A 900 g battery is strapped on a drone's flat deck and must neither slide nor rest on screw heads. Design what goes between them.

From the middle of the flight boards, x across and y aft: the deck is at least 40.6 mm wide as far as y 65, and at least 39 mm behind that. M3 heads, 5.5 mm across and 3 mm high, stand at (±19.5, -50) and (±18, 72). A camera mount's foot ends at y -60. Two 20 mm straps pass through slots at x ±5.8 to ±9.7, y -6 to 40.5. Further deck openings to keep free lie at x ±4.2 to ±10.2, y 47 to 64.5; within x ±7, y 83.5 to 98; and within x ±6.5, y 101.5 to 114. The battery lead uses the rear ones.

The battery is centred at y 42 and presses with 44 N at full throttle. It gets changed after every flight. 400 a year.

The screw heads set the thickness: they are 3 mm high, so 4 mm of firm foam keeps the battery 1 mm above them. Foam also grips the battery's wrap and evens out its pressure. It is die-cut from self-adhesive sheet, so the pad stays on the deck when the battery is changed.

The pad runs from y -58, 2 mm behind the camera mount, to y 119.5. It is up to 39.4 mm wide, to support the battery over nearly the whole deck. Beside the heads it narrows to x ±15.5 and ±14, which leaves at least 1.2 mm round each one.

The strap slots are cut through to match the deck, since the straps come up there and would otherwise lift the foam. The openings behind them are repeated too, and a notch in the rear edge leaves the last deck window free for the lead. A long window at the front saves a little weight where the pad only has to steady the battery's end.

CAD program (CadQuery, mm):

```python
"""Battery pad."""

import cadquery as cq

CORNER = 1.2  # corner radius of the deck's routed openings, which the pad repeats
PAD_CORNER = 1  # corner radius of the pad's own outline and window
PAD_T = 4  # the pads stand 1 proud of the screw heads
REAR_CHEVRON = [(0, 83.5), (7, 88), (7, 98), (0, 93.5)]
STRAP_SLOT = [(9.7, -6), (9.7, 38), (5.8, 40.5), (5.8, -3.5)]  # for 20 mm straps
STEP_SLOT = [(10.2, 47), (10.2, 53), (7.6, 55.5), (7.6, 63.5), (4.2, 64.5), (4.2, 50.5)]
PAD_OUTLINE = [(15.5, -58), (15.5, -48.5), (19.7, -44), (19.5, 62), (14, 69), (14, 75.5), (18.4, 81),
               (18.4, 113), (13.5, 119.5), (10.5, 119.5), (7.4, 114), (7.4, 103), (0, 98)]
PAD_WINDOW = [(0, -54.5), (7.5, -51.5), (7.5, -12.5), (0, -9.5)]


def plate(corners, radius):
    """A plate of the pad's thickness through corners (x, y), all rounded to radius."""
    return cq.Workplane("XY").polyline(corners).close().extrude(PAD_T).edges("|Z").fillet(radius)


def flipped(corners):
    """The same corners on the other side of the centre line x = 0."""
    return [(-x, y) for x, y in corners]


def symmetric(half):
    """The whole outline from its right half."""
    return half + flipped([c for c in half if c[0]])[::-1]


DECK_OPENINGS = [symmetric(REAR_CHEVRON), STRAP_SLOT, flipped(STRAP_SLOT), STEP_SLOT, flipped(STEP_SLOT)]

pad = plate(symmetric(PAD_OUTLINE), PAD_CORNER).cut(plate(symmetric(PAD_WINDOW), PAD_CORNER))
for opening in DECK_OPENINGS:
    pad = pad.cut(plate(opening, CORNER))

result = pad
```
